A robot's boom has to hang with its mounting plate 95 mm below the tool flange, because valves and connectors stand on that plate. Design the piece between them.

Zero is the tool flange's face, with angles from its locating pin. The flange has a recess of 125, 8 deep, a 12 mm pin that stands out at 0° on a circle of 200, and M12 threads on the same circle at the eleven other multiples of 30°. The plate below has a bore of 100, a slot for a 12 mm pin at 0° on the 200 circle, and eleven screw holes in line with the threads.

The boom turns with a peak of 3,500 N m and tilts the joint with another 3,500. Every kilogram here is swung at each cycle. Oil mist and water. 150 a year.

The piece is a spacer that must centre two neighbours on one axis and pass torque between them. Turned from thick 6061-T6 tube it weighs about 9 kg; in steel it would be about 27.

Eleven clearance holes of 13.5 run right through, so one set of long M12 clamps plate, drum and flange together. By friction they hold 11 x 40 kN x 0.15 x 0.1 m = 6,600 N m against the 3,500.

The outside is 228, which leaves 7 mm of wall beyond the screw holes. The bore is 70, inside both spigots. These are 6 long: 124.95 for the flange and 99.95 for the plate.

The flange's pin enters a slot that points at the centre, with 1 mm to spare each way, so it cannot fight the spigot. A reamed hole in the underside takes the pin for the plate.

The part in build123d (millimetres):

```python
"""Adapter drum."""

import math
from typing import NamedTuple
from build123d import *

SLIP = 0.05
G14, G18, M16_FINE, M36_FINE = 13.16, 9.73, 15.97, 35.97  # major diameters: ISO 228 pipe threads, M16x1.5 and M36x1.5
PITCH = {3: 0.5, 4: 0.7, 5: 0.8, 6: 1, 8: 1.25, 10: 1.5, 12: 1.75, 16: 2, 20: 2.5, 24: 3, 80: 2, G14: 1.337, G18: 0.907, M16_FINE: 1.5, M36_FINE: 1.5}
CLEAR = {3: 3.4, 4: 4.5, 5: 5.5, 6: 6.6, 8: 9, 10: 11, 12: 13.5, 16: 17.5, 20: 22, 24: 26}  # ISO 273, medium
SINK = {5: (10, 5.5), 6: (11, 7), 8: (15, 9), 10: (18, 11), 12: (20, 13), 16: (26, 17)}  # counterbores for ISO 4762
BOTH = (-1, 1)


def polar(length, angle):
    return length * math.cos(math.radians(angle)), length * math.sin(math.radians(angle))


def ring_of(pcd, count, start=0):
    return [polar(pcd / 2, start + 360 * k / count) for k in range(count)]


def top(z, x=0, y=0):
    return Plane((x, y, z), (1, 0, 0), (0, 0, 1))


def under(z, x=0, y=0):
    return Plane((x, y, z), (1, 0, 0), (0, 0, -1))


def core_drill(d):
    return round(d - PITCH[d] + 0.001, 1)


def run_out(d):
    return 3 * PITCH[d]


def half_section(points):
    """A face from points (r, z); a third number is the radius of the arc that leads to that point, negative for a fillet."""
    edges = []
    for (r0, z0, *_), (r1, z1, *arc) in zip(points, points[1:] + points[:1]):
        a, b = Vector(r0, 0, z0), Vector(r1, 0, z1)
        crown = arc and Vector(z1 - z0, 0, r0 - r1).normalized() * arc[0] * (1 - math.sqrt(1 - ((b - a).length / 2 / arc[0]) ** 2))
        edges += [Edge.make_three_point_arc(a, (a + b) / 2 + crown, b) if arc else Edge.make_line(a, b)] if a != b else []
    return Face(Wire(edges))


def spun(points):
    return Solid.revolve(half_section(points), 360, Axis.Z)


class Holes(NamedTuple):
    """Holes that go into a face. kind: drilled, flat (a flat floor), tapped or reamed; sink: a counterbore's diameter and depth; point: the drill's angle."""
    plane: Plane
    points: list
    d: float
    depth: float
    kind: str = "drilled"
    sink: tuple = ()
    point: float = 140

    def places(self, lift=0):
        return [self.plane.location * Pos(*p, lift) for p in self.points]

    def seats(self):
        return self.places(-self.sink[1] if self.sink else 0)

    def tools(self):
        r, deep, cone = self.d / 2, self.depth, 1 / math.tan(math.radians(self.point / 2))
        mouth = [(self.sink[0] / 2, 0), (self.sink[0] / 2, -self.sink[1]), (r, -self.sink[1])] if self.sink else [(r, 0)]
        if self.kind in ("tapped", "reamed"):
            core, past = (core_drill(self.d) / 2, run_out(self.d)) if self.kind == "tapped" else (r - 0.04, 1)
            floor = [(core, -deep), (core, -deep - past), (0, -deep - past - cone * core)]
        else:
            floor = [(0, -deep - cone * r * (self.kind == "drilled"))]
        tool = spun([(0, 0), *mouth, (r, -deep), *floor])
        return [place * tool for place in self.places()]


class Slots(NamedTuple):
    """Milled slots for dowels of diameter d. They point at the pilot or dowel that centres the piece, so that they only keep it from turning."""
    plane: Plane
    points: list
    d: float
    depth: float
    toward: tuple = (0, 0)

    def outlines(self):
        ways = [(Vector(p), (Vector(self.toward) - Vector(p)).normalized() * SLOT_ROOM) for p in self.points]
        return [self.plane * belt_line([(p.X + s * way.X, p.Y + s * way.Y, (self.d + SLIP) / 2) for s in BOTH]) for p, way in ways]

    def tools(self):
        return [Solid.extrude(Face(outline), self.plane.z_dir * -self.depth) for outline in self.outlines()]


def machine(*groups):
    """Cuts features, or named sets of them, out of the part that is being built."""
    tools = [tool for group in groups for feature in (group.values() if isinstance(group, dict) else [group]) for tool in feature.tools()]
    if tools:
        add(tools, mode=Mode.SUBTRACT)


def through(plane, screw, thick, points=((0, 0),), sunk=False):
    return Holes(plane, list(points), CLEAR[screw], thick + 0.5, "drilled", SINK[screw] if sunk else ())


def reamed(plane, d, depth, points=((0, 0),)):
    return Holes(plane, list(points), d, depth, "reamed", point=118)


def dowelled(plane, dowel, points=((0, 0),)):
    """Holes for one half of a dowel (diameter, length)."""
    return reamed(plane, dowel[0], dowel[1] / 2 + 1, points)


def stepped(z, *steps, lead=0.8, inside=False):
    """The outline (r, z) of a shaft or a bore from its steps (diameter, length), with its edges chamfered. A third word marks a groove or a thread's relief."""
    way, out = 1 if inside else -1, []
    for k, (d, length, *_) in enumerate(steps):
        first, last = [not 0 <= j < len(steps) or (steps[j][0] - d) * way > (6 if steps[j][2:] else 2 * lead + 0.1) for j in (k - 1, k + 1)]
        out += [(d / 2 + way * lead, z), (d / 2, z + lead)] if first else [(d / 2, z)]
        z += length
        out += [(d / 2, z - lead), (d / 2 + way * lead, z)] if last else [(d / 2, z)]
    return out


class Round(NamedTuple):
    """A turned piece about z."""
    outer: list
    inner: list = []

    def section(self):
        return half_section(self.outer + (self.inner or [(0, self.outer[0][1]), (0, self.outer[-1][1])])[::-1])


def belt_line(circles, inset=0):
    """The outline that runs anticlockwise round circles (x, y, r); a negative r is a hollow."""
    wheels = [(Vector(x, y), r - inset) for x, y, r in circles]
    pairs = list(zip(wheels, wheels[1:] + wheels[:1]))
    ways = [math.degrees(math.atan2((b - a).Y, (b - a).X) - math.acos((ra - rb) / (b - a).length)) for (a, ra), (b, rb) in pairs]
    edges = []
    for ((a, ra), (b, rb)), way, onward in zip(pairs, ways, ways[1:] + ways[:1]):
        wrap = (onward - way) % 360 - 360 * (rb < 0)
        edges += [Edge.make_line(a + Vector(*polar(ra, way)), b + Vector(*polar(rb, way))), Edge.make_three_point_arc(*(b + Vector(*polar(rb, way + wrap * t)) for t in (0, 0.5, 1)))]
    return Wire(edges)


PILOT_D, PILOT_H = 100, 6  # the lower spigot, which centres the plate; the upper one is as long
TOOL_DOWEL = (12, 24)
SLOT_ROOM = 1  # a dowel's, each way along its slot


def turned(shape, *features):
    with BuildPart() as piece:
        revolve(shape.section())
        machine(*features)
    return piece.part


TOOL_PILOT_D = 125
TOOL_BOLTS = ring_of(200, 12)[1:]
TOOL_DOWEL_AT = ring_of(200, 12)[:1]
DRUM_H = 95
ADAPTER_DRUM = Round(stepped(-DRUM_H - PILOT_H, (PILOT_D - SLIP, PILOT_H), (228, DRUM_H), (TOOL_PILOT_D - SLIP, PILOT_H)), [(35, -DRUM_H - PILOT_H), (35, PILOT_H)])
DRUM_HOLES = {"tool bolts": through(top(0), 12, DRUM_H + 3, TOOL_BOLTS), "dowel": Slots(top(0), TOOL_DOWEL_AT, TOOL_DOWEL[0], TOOL_DOWEL[1] / 2 + 1)}
DRUM_DOWEL = dowelled(under(-DRUM_H), TOOL_DOWEL, TOOL_DOWEL_AT)

result = turned(ADAPTER_DRUM, DRUM_HOLES, DRUM_DOWEL)
```
